In the sealed camera tower of a rover, this stand holds an upward-looking camera, 40 mm square, so that its underside is 104 mm above the tower's floor. The camera has four M3 threads on a 34 mm circle and a socket in the middle of its underside, whose 5 mm lead must bend down to a connector in the middle of the floor; the floor offers three M4 threads on a 76 mm circle, and the round wall is 92 mm inside for the first 16 mm and 104 mm above that. Camera and lens weigh 0.5 kg, a separate ring steadies the lens higher up, and the rover's stepping wheels shake everything nearly three times a second; two stands a year are needed in dry air.

The lead needs the middle free from camera to floor, so the stand is a ring, a set of legs and a small platform. At two a year, with sloping legs and a hollow neck, sintered nylon makes it in one piece without tooling.

The foot ring is 90 mm outside, which just enters the 92 mm recess, and 62 mm inside, which clears the connector. Six legs, 8 mm thick, lean inward from it. Their slope resists the sideways shaking better than upright posts on the narrow neck would. The three M4 holes lie midway between legs, where a key reaches them from above.

The neck is a 46 mm tube with a 4 mm platform on top. Its 42 mm bore leaves room for the heads of the camera's four screws, which go in from below before the stand is fitted. A 20 mm hole in the platform passes the plug.

The model, in build123d:

```python
"""Camera stand. z runs up the tower's axis; the tower's floor, on which the stand bears, is at z = 18."""

from math import cos, radians, sin, tan
from typing import NamedTuple
from build123d import *

TRAY_T = 4
BASE_FLOOR = 18
STAND_D, STAND_PCD, STAND_LEGS, STAND_NECK_Z, CAMERA_Z = 90, 76, 6, 92, 122
CAMERA_W = 40
CAMERA_PCD = 34
CLEARANCE = {2.5: 2.9, 3: 3.4, 4: 4.5, 5: 5.5, 8: 8.4}
Z = Vector(0, 0, 1)


class Bore(NamedTuple):
    """A drilled hole; depth is that of its full diameter."""

    at: Vector
    along: Vector
    d: float
    depth: float
    thread: float = 0
    thread_depth: float = 0
    sink: float = 0
    reamed: bool = False


def plain(spots, along, d, depth, **more):
    return [Bore(Vector(at), along, d, depth, **more) for at in spots]


def polar(r, angle, z=0):
    return Vector(r * cos(radians(angle)), r * sin(radians(angle)), z)


def circle(pcd, count, z=0, start=0):
    return [polar(pcd / 2, start + 360 * k / count, z) for k in range(count)]


def drill(bores):
    """Cuts the holes in the part that is being built."""
    cutters = []
    for b in bores:
        r, mouth = b.d / 2, (b.sink or b.thread or b.d) / 2
        step = [(mouth, 0), (r, mouth - r)] if b.sink else [(mouth, b.thread_depth), (r, b.thread_depth)] if b.thread else []
        side = [(0, -0.2), (mouth, -0.2), *step, (r, b.depth), (0, b.depth + r / tan(radians(59)))]
        cutter = Solid.revolve(Face(Wire.make_polygon([(u, 0, w) for u, w in side])), 360, Axis.Z)
        cutters.append(cutter.moved(facing(b.at, b.along)))
    add(cutters, mode=Mode.SUBTRACT)


def section(points, edge=0.3):
    """Half section of a turned piece from (diameter, z) corners. Square outside corners are broken by edge; a third number is a corner's own chamfer, or its radius if negative."""
    spots = [Vector(p[0] / 2, 0, p[1]) for p in points]
    turn = sum(a.cross(b).Y for a, b in zip(spots, spots[1:] + spots[:1]))
    outline, rounds = [], []
    for k, (p, here) in enumerate(zip(points, spots)):
        back, on = (spots[k - 1] - here).normalized(), (spots[(k + 1) % len(spots)] - here).normalized()
        square = abs(back.dot(on)) < 0.01 and on.cross(back).Y * turn > 0 and here.X > 0
        size = p[2] if len(p) > 2 else edge * square
        outline += [here + back * size, here + on * size] if size > 0 else [here]
        rounds += [(here, -size)] * (size < 0)
    face = Face(Wire.make_polygon(outline))
    for here, radius in rounds:
        face = face.fillet_2d(radius, [face.vertices().sort_by_distance(here)[0]])
    return face


def ring(bore, d, z0, z1, edge=0.3):
    return section([(bore, z0), (d, z0), (d, z1), (bore, z1)], edge)


def facing(origin, z_dir, x_dir=None):
    return Plane(origin=origin, x_dir=x_dir, z_dir=z_dir).location


STAND_SPOTS = circle(STAND_PCD, 3, BASE_FLOOR, 30)

foot, neck = BASE_FLOOR + TRAY_T, CAMERA_W / 2 + 3
with BuildPart() as part:
    revolve(ring(STAND_D - 28, STAND_D, BASE_FLOOR, foot, 0), Axis.Z)
    revolve(section([(2 * neck - 4, STAND_NECK_Z), (2 * neck + 4, STAND_NECK_Z), (2 * neck, STAND_NECK_Z + 12), (2 * neck, CAMERA_Z), (20, CAMERA_Z), (20, CAMERA_Z - TRAY_T), (2 * neck - 4, CAMERA_Z - TRAY_T)], 0), Axis.Z)
    for k in range(STAND_LEGS):
        with BuildSketch(Plane.XZ.rotated((0, 0, 360 * k / STAND_LEGS))):
            Polygon((STAND_D / 2 - 9, foot - 1), (STAND_D / 2 - 1, foot - 1), (neck + 1, STAND_NECK_Z + 2), (neck - 2, STAND_NECK_Z + 2), (neck - 2, STAND_NECK_Z - 14), align=None)
        extrude(amount=4, both=True)
    drill(plain([p + Z * TRAY_T for p in STAND_SPOTS], -Z, CLEARANCE[4], TRAY_T + 0.5) + plain(circle(CAMERA_PCD, 4, CAMERA_Z, 45), -Z, CLEARANCE[3], TRAY_T + 0.5))

result = part.part
```
